This body joins a servomotor's end shields, grips its stator and sheds most of 1,100 W into blown air at 40 °C. Measure from its front face and axis.

- Shields at 0 and 245, 192 square. Spigots 165 (front) and 170 (rear), 8 long. M8 screws at 45° on a 215 circle; a 4 mm dowel 90.5 below the axis at each end.
- Steel stator, 168.28 across, 190 long, from 9 on. A 4 mm pin locks it from below at 190.
- On top: connector with M5 screws 70 x 70 apart, centred at 199 and 4 left seen from the front; leads rise at 222; M5 earth screw at 181, 17 left.
- Underneath: M5 studs, 8 long, 30 either side, at 25 and 215.
- Duct walls 106.5 from the axis; none within 53 of the top's middle.

Peak torque is 140 N m. We need 1,500 a year.

The heat needs surface along the air stream, and a constant section gives it cheaply, so I extrude 6063, saw it 3 over length, face both ends to 245 for the shields and machine the rest. Forty-eight fins, 2.5 thick and 8 high, add 48 × 2 × 8 × 245 = 0.19 m². They stop at least 2.5 short of the duct's wall. I leave them out in the open strip on top, over the stator's pin and beside the studs.

The bore steps down from 170 to 168 to 165, so one chucking reaches all three seats from the rear and they run true. The last step is the stator's shoulder, at 9. The stator seat is 0.28 tight. At 110 °C the aluminium gives up about 0.17 of that, and the rest still holds far more than 140 N m. The grip widens the front register, so I bore that 0.05 under size.

Each corner has a boss for its M8 thread, tapped 24 deep. The hollows beside the bosses only save weight.

CAD program (build123d, mm):

```python
"""Housing. z = 0 is its front face; z runs rearward along the axis, y up, and x to the left seen from the front.

The places named _Z or _ZS are measured from the motor's flange face, FRONT_L ahead of that.
"""

import functools
import math
from build123d import *

REGISTER_GROWTH = 0.05  # the shrink fit widens the front register, which is bored so much under size
PITCH = {3: 0.5, 4: 0.7, 5: 0.8, 6: 1.0, 8: 1.25, 12: 1.75}
EDGE = 0.5  # lead-in chamfers
DRAFT = 2
FRAME = 192
BODY_FLAT = 74
BOLT_CIRCLE = 215
FRONT_L = 75
FRONT_REGISTER_D = 165
REAR_REGISTER_D = 170
REGISTER_L = 8
DOWEL_D, DOWEL_L, DOWEL_Y = 4, 12, -90.5
STATOR_DOWEL_Z = 265
HOUSING_L = 245
PROFILE_BORE, TUBE_R, SKIN, CORNER_BOSS_R, CORNER_WEB = 162, 88.5, 3.5, 9.5, 4
VOID_FROM_TOP, VOID_FROM_BOTTOM, VOID_FROM_SIDE = 44, 35, 18  # the voids only save weight
FIN_T, FIN_H, FIN_PITCH, FINS, FIN_ROOT, FIN_CLEAR = 2.5, 8, 8, 17, 1, 8  # none stands in the shroud's window, over the stator's dowel or this near a spacer
CORNER_TAP = 24
FOOT_TAP = 12
SPACER_TAP = 10
EARTH_TAP = 8
LEAD_SLOT_W = 44
LEAD_SLOT_L = 20
LEAD_SLOT_R = 6
LEAD_SLOT_Z = 297
EARTH_X, EARTH_Z = 17, 256
SPACER_X = 30
SPACER_ZS = (100, 290)
STACK_Z = 84
STATOR_D = 168
WINDOW_W = 106
POWER_Z = 274
FOOT = 84
FOOT_PITCH = 70
BARREL_FRONT = 38
HALF = FRAME / 2
DOWEL_REAM = DOWEL_D - 0.02
DOWEL_DEPTH = DOWEL_L / 2
CORNER_XY = BOLT_CIRCLE / 2 / math.sqrt(2)


def grid(dx, dy, x=0.0, y=0.0):
    """Four places, dx by dy apart, about x, y."""
    return [(x + i * dx / 2, y + j * dy / 2) for i, j in ((1, 1), (-1, 1), (-1, -1), (1, -1))]


CORNERS = grid(2 * CORNER_XY, 2 * CORNER_XY)
FOOT_X = BARREL_FRONT - FOOT / 2
POWER_HOLES = grid(FOOT_PITCH, FOOT_PITCH, -FOOT_X, POWER_Z)  # these and the following: across, and along the motor
SPACER_HOLES = [(side * SPACER_X, z) for z in SPACER_ZS for side in (1, -1)]


def octagon_points(across, flat):
    h = across / 2
    return [(h, flat), (flat, h), (-flat, h), (-h, flat), (-h, -flat), (-flat, -h), (flat, -h), (h, -flat)]


def octagon(across, flat, z=0.0, r=0.0):
    with BuildSketch(Plane.XY.offset(z)) as s:
        Polygon(*octagon_points(across, flat), align=None)
        if r:
            fillet(s.vertices(), r)
    return s.sketch


def section(*points):
    """A half section to revolve about z, from (r, z) or (r, z, corner radius)."""
    with BuildSketch(Plane.XZ) as s:
        Polygon(*[p[:2] for p in points], align=None)
        for p in points:
            if len(p) == 3:
                fillet(s.vertices().sort_by_distance((p[0], p[1], 0))[0], p[2])
    return s.sketch


def lean(depth, degrees=DRAFT):
    return depth * math.tan(math.radians(degrees))


def drill_depth(m, depth):
    return depth + 3 * PITCH[m]


def drilled(d, depth, mouth=()):
    """A blind hole from z = 0 downward, with the point of a 140 degree drill."""
    with BuildPart() as p:
        revolve(section((0, 0), *(mouth or [(d / 2, 0)]), (d / 2, -depth), (0, -depth - lean(d / 2, 20))), Axis.Z)
    return p.part


def tapped(m, depth):
    core = round(m - PITCH[m], 1)
    return drilled(core, drill_depth(m, depth), [(m / 2, 0), (m / 2, -depth), (core / 2, -depth)])


def facing(x, y, z, way):
    return Plane(origin=(x, y, z), z_dir=way).location


UP, DOWN, FORE, AFT = (0, 1, 0), (0, -1, 0), (0, 0, -1), (0, 0, 1)


@functools.cache
def housing_profile():
    """The extrusion: a tube in an eight-sided, finned skin, with a screw boss in each corner."""
    inner, row = FRAME - 2 * SKIN, [FIN_PITCH * (k - (FINS - 1) / 2) for k in range(FINS)]
    fins = {0: row, 90: [u for u in row if abs(u) > WINDOW_W / 2 + FIN_CLEAR], 180: row, 270: [u for u in row if u and abs(abs(u) - SPACER_X) > FIN_CLEAR]}
    with BuildSketch() as fin:
        SlotOverall(2 * FIN_H, FIN_T)
        Rectangle(FIN_H, FIN_PITCH - 1, align=(Align.MAX, Align.CENTER))
        fillet(fin.vertices().sort_by_distance((0, 0, 0))[:2], FIN_ROOT)
    with BuildSketch() as voids:
        add(octagon(inner, BODY_FLAT - lean(SKIN, 22.5)))
        Circle(TUBE_R, mode=Mode.SUBTRACT)
        Rectangle(2 * VOID_FROM_TOP, HALF, align=(Align.CENTER, Align.MIN), mode=Mode.SUBTRACT)
        Rectangle(2 * VOID_FROM_BOTTOM, FRAME, mode=Mode.SUBTRACT)
        Rectangle(FRAME, 2 * VOID_FROM_SIDE, mode=Mode.SUBTRACT)
        with PolarLocations(BOLT_CIRCLE / 2, 4, 45):
            Rectangle(60, CORNER_WEB, mode=Mode.SUBTRACT)
            SlotCenterPoint((10, 0), (0, 0), 2 * CORNER_BOSS_R, mode=Mode.SUBTRACT)
        fillet(voids.vertices(), 1.5)
    with BuildSketch() as s:
        add(octagon(FRAME, BODY_FLAT, r=2))
        with Locations(*[Rotation(0, 0, side) * Location((HALF, u)) for side, places in fins.items() for u in places]):
            add(fin.sketch)
        Circle(PROFILE_BORE / 2, mode=Mode.SUBTRACT)
        add(voids.sketch, mode=Mode.SUBTRACT)
    return s.sketch


def housing_bore_profile():
    """From the rear end: register, stator seat, shoulder, front register. Heated to 170 C for the stack, the seat is 0.3 over it, or 0.15 a side; a tool's corner radius of 0.4 then keeps the stack 0.09 off the shoulder, which does no harm."""
    rear, seat, front, step, shoulder = REAR_REGISTER_D / 2, STATOR_D / 2, (FRONT_REGISTER_D - REGISTER_GROWTH) / 2, HOUSING_L - REGISTER_L - 2, STACK_Z - FRONT_L
    return [(rear + EDGE, HOUSING_L), (rear, HOUSING_L - 1.5), (rear, step), (seat, step - 3), (seat, shoulder), (front, shoulder), (front, 1.5), (front + EDGE, 0)]


with BuildPart() as p:
    extrude(housing_profile(), amount=HOUSING_L)
    revolve(section((0, HOUSING_L), *housing_bore_profile(), (0, 0)), Axis.Z, mode=Mode.SUBTRACT)
    for z, way in ((0, FORE), (HOUSING_L, AFT)):
        with Locations(*[facing(x, y, z, way) for x, y in CORNERS]):
            add(tapped(8, CORNER_TAP), mode=Mode.SUBTRACT)
        with Locations(facing(0, DOWEL_Y, z, way)):
            add(drilled(DOWEL_REAM, DOWEL_DEPTH + 1.5), mode=Mode.SUBTRACT)
    with BuildSketch(Plane((0, HALF, LEAD_SLOT_Z - FRONT_L), x_dir=(1, 0, 0), z_dir=DOWN)):
        RectangleRounded(LEAD_SLOT_W, LEAD_SLOT_L, LEAD_SLOT_R)
    extrude(amount=20, mode=Mode.SUBTRACT)
    with Locations(*[facing(x, HALF, z - FRONT_L, UP) for x, z in POWER_HOLES]):
        add(tapped(5, FOOT_TAP), mode=Mode.SUBTRACT)
    with Locations(facing(EARTH_X, HALF, EARTH_Z - FRONT_L, UP)):
        add(tapped(5, EARTH_TAP), mode=Mode.SUBTRACT)
    with Locations(*[facing(x, -HALF, z - FRONT_L, DOWN) for x, z in SPACER_HOLES]):
        add(tapped(5, SPACER_TAP), mode=Mode.SUBTRACT)
    with Locations(facing(0, -HALF, STATOR_DOWEL_Z - FRONT_L, DOWN)):
        Hole(DOWEL_REAM / 2, HALF - PROFILE_BORE / 2)

result = p.part
```
